Inside the first boom of a demolition robot, two upright plates take the cylinders' pins right beside the cylinders' 82 mm wide eyes. Design that plate; 60 a year.

Origin at the foot pivot, x along the boom:
- a tube of 194 mm, up to 1 % over, passes through at the origin;
- bosses of 120 mm pass through at (760, 70) and (885, -90);
- 10 mm closing strips butt against the plate, their outer faces on the lines (0, -97), (850, -164), (1,330, -122) and (0, 97), (760, 144), (1,330, 108);
- from x = 1,160 a bent 10 mm head closes the box along the same lines, and its end wall has its outer face at x = 1,330.

Each boss at (760, 70) brings up to 318 kN, each at (885, -90) up to 251 kN. The head spans the boom's width, so the plate must end at it or go inside. Stress piles up where the head begins.

If the plate simply ended at x = 1,160, its load would jump into the head at one section. So I carry it on as a tongue inside the head, up to the end wall, where it is welded. The tongue ends 1 mm short of the end wall's inner face, and its tips have 20 mm radii to pass the head's bends. Shoulders at x = 1,160 butt against the head. Sharp inner corners at the tongue's two roots there would lie just where stress piles up, and a crack could start in them, so both roots have 10 mm radii. In a tongue that fills the head to within 1 mm, these radii would foul the head's edge. So the tongue's long edges lie 21 mm inside the strips' outer lines, not 11, and the radii clear that edge by over 1 mm.

Elsewhere the edges stand 10 to 21 mm outside the strips, which gives each strip a corner for its fillet weld.

The plate is 20 mm S355: 318 kN on 120 x 20 mm is 133 MPa of bearing at a boss. The pair stands 90 mm apart, which leaves 4 mm beside each cylinder eye.

The foot hole is 196 mm for the largest tube, and is set 1 mm up the boom, so that a nominal tube lies against its lower end on centre. Everything is cut flat in one pass.

CAD program (CadQuery, mm):

```python
"""First boom rib. The foot tube lies against the lower end of its hole, and the head against its shoulders; its tongue takes the shear to the head's end wall."""

import math
from itertools import pairwise
import cadquery as cq

WELD_GAP = 0.2  # a boss in its cut hole
SECTION_GAP = 0.01  # EN 10210: the share by which a hollow section may be too large, and so the hole that it passes
RAM_BOSS = 120
LUG_T = 20
LIFT_PIN = (760, 70)
KNEE_PIN = (885, -90)
FOOT_TUBE = 194
STRIP_T = 10
HEAD_X0 = 1160
HEAD_X1 = 1330
BOOM1_FRONT, BOOM1_REAR = [(0, -97), (850, -164), (HEAD_X1, -122)], [(0, 97), (760, 144), (HEAD_X1, 108)]
RIB_REAR, RIB_FRONT, RIB_BEND_R = (760, 164), (850, -184), 300
RIB_FOOT_R = 118
RIB_TONGUE_GAP, RIB_TONGUE_R = 1, 20  # each rib runs on inside the head to its end wall, and is welded there from the middle channel
RIB_ROOT_R = 10  # at the tongue's roots; its long edges lie as much further in, so that the radii clear the head's edge


def level(points, x):
    """The height of a line of points at x."""
    a, b = next(((a, b) for a, b in pairwise(points) if x <= b[0]), points[-2:])
    return a[1] + (b[1] - a[1]) * (x - a[0]) / (b[0] - a[0])


def foot_tangent(point, side):
    """Where the line from a point touches the round foot; side is 1 for the rear and -1 for the front."""
    angle = math.atan2(point[1], point[0]) + side * math.acos(RIB_FOOT_R / math.hypot(*point))
    return RIB_FOOT_R * math.cos(angle), RIB_FOOT_R * math.sin(angle)


play, inset = math.ceil(FOOT_TUBE * SECTION_GAP), STRIP_T + RIB_TONGUE_GAP
edge = -inset - RIB_ROOT_R
tongue = [(HEAD_X0, STRIP_T), (HEAD_X0, edge), (HEAD_X1 - inset, edge)]
front, rear = ([(x, level(line, x) + s * out) for x, out in tongue] for line, s in ((BOOM1_FRONT, -1), (BOOM1_REAR, 1)))

rib = (
    cq.Workplane("XY")
    .moveTo(*RIB_REAR)
    .lineTo(*foot_tangent(RIB_REAR, 1))
    .threePointArc((-RIB_FOOT_R, 0), foot_tangent(RIB_FRONT, -1))
    .polyline([RIB_FRONT, *front, *rear[::-1]], includeCurrent=True)
    .close()
    .extrude(LUG_T)
)

# the bends, the tongue's roots and its end corners
rib = rib.edges("|Z").edges(cq.selectors.BoxSelector((700, -200, 0), (900, 200, LUG_T))).fillet(RIB_BEND_R)
rib = (
    rib.edges("|Z")
    .edges(cq.selectors.BoxSelector((HEAD_X0 - 5, front[1][1] - 5, 0), (HEAD_X0 + 5, rear[1][1] + 5, LUG_T)))
    .fillet(RIB_ROOT_R)
)
rib = rib.edges("|Z").edges(">X").fillet(RIB_TONGUE_R)

result = (
    rib.faces(">Z")
    .workplane(origin=(0, 0, 0))
    .pushPoints([(play / 2, 0)])
    .hole(FOOT_TUBE + play)
    .faces(">Z")
    .workplane(origin=(0, 0, 0))
    .pushPoints([LIFT_PIN, KNEE_PIN])
    .hole(RAM_BOSS + WELD_GAP)
)
```
